- Two of these hold the liners of a folding knife's handle apart at its back, and take the screws that hold the scales on.
- Datum: the handle's middle plane, and the standoff's own axis.
- Between the liners lie a 2.6 mm blade and two 0.7 mm washers. The liners must stay parallel, with their gap within 0.05 mm of that stack.
- Each liner is 1.2 mm thick with a Ø3.2 hole, which the standoff must locate.
- An M2 screw enters from each side. Its tip stops 0.5 mm from the middle plane.
- The shut blade's edge passes 3.6 mm from the axis and must not touch.
- Sweat, rain and lint; the screws are undone now and then for cleaning.
- 100,000 a year, two per knife.

What matters is the distance between two faces, so both shoulders are turned in one holding, from stainless 303 bar. They stand 4.0 mm apart: 2.6 + 2 × 0.7.

The body is 4.5 mm across, which leaves about 1.3 mm to the shut edge. At each end a 3.15 mm spigot enters the liner's 3.2 mm hole. The spigot is 1.0 mm long in a 1.2 mm liner, so it never reaches the scale, and the screw clamps scale and liner hard against the shoulder. That shoulder is a ring 0.67 mm wide.

An M2 thread runs right through, so either end can face either way. Each screw engages 2.5 mm, more than its own diameter, and the two tips stay 1 mm apart. The spigot keeps nearly 0.6 mm of wall round the thread.

The part in FreeCAD (millimetres):

```python
"""Standoff."""

import FreeCAD as App
import Part
from FreeCAD import Vector

BLADE_T = 2.6
WASHER_T = 0.7
LINER_Z = BLADE_T / 2 + WASHER_T  # from the blade's middle to a liner
SCREW_D = 2
STANDOFF_D = 4.5
SPIGOT_D = 3.15
SPIGOT_L = 1

end_z = LINER_Z + SPIGOT_L

body = Part.makeCylinder(STANDOFF_D / 2, 2 * LINER_Z, Vector(0, 0, -LINER_Z))
spigots = Part.makeCylinder(SPIGOT_D / 2, 2 * end_z, Vector(0, 0, -end_z))
screw_hole = Part.makeCylinder(SCREW_D / 2, 2 * end_z + 2, Vector(0, 0, -end_z - 1))

standoff = body.fuse(spigots).cut(screw_hole).removeSplitter()

result = standoff
Part.show(result)
```
